Behind the rear panel of a battery-driven cart sit its fuses and the battery's plug. We need a removable cover over the opening that leads to them, 150 a year.

The panel is flat and painted. The opening is 170 wide and 46 high, with its centre as datum. Two M4 threads lie on the horizontal centreline, 188 apart. Other things on the panel limit the room: screw heads begin 113 to each side of the centre, and switch nuts begin 33 above it. The cover carries no load beyond a knock from a shoe or a crate. It must need a tool to open, since the parts behind it are live at 26 V, and it must come off while the cart stands loaded. Indoor, dry.

A flat plate is enough here, because the panel behind it is flat and nothing loads it. Laser-cut 5052-H32, 1.5 mm thick, needs no tooling and takes paint like the panel.

The plate is 208 x 56 with corners of 6. That overlaps the opening by 19 at each end, where the screws need it, and by 5 above and below. It also leaves 9 to the panel's screw heads and 5 to the switch nuts. The two holes are 4.5, the normal clearance for M4, and sit 10 from the ends. Two screws on the centreline hold a plate this small flat, and both can be reached from behind the cart with the load in place.

The model, in CadQuery:

```python
"""Hatch."""

import cadquery as cq

SKIN = 1.5
HATCH = (208, 56)
HATCH_PITCH = 188
CLEAR = {3: 3.4, 4: 4.5, 5: 5.5, 6: 6.6, 8: 9}  # ISO 273 medium
BOTH = (-1, 1)


def make_hatch():
    """Two screws open it to the fuses and the battery's plug, with deck and load in place"""
    return (
        cq.Workplane("XY")
        .rect(*HATCH)
        .extrude(SKIN)
        .edges("|Z")
        .fillet(6)
        .faces(">Z")
        .workplane(origin=(0, 0, SKIN))
        .pushPoints([(s * HATCH_PITCH / 2, 0) for s in BOTH])
        .hole(CLEAR[4])
    )


result = make_hatch()
```
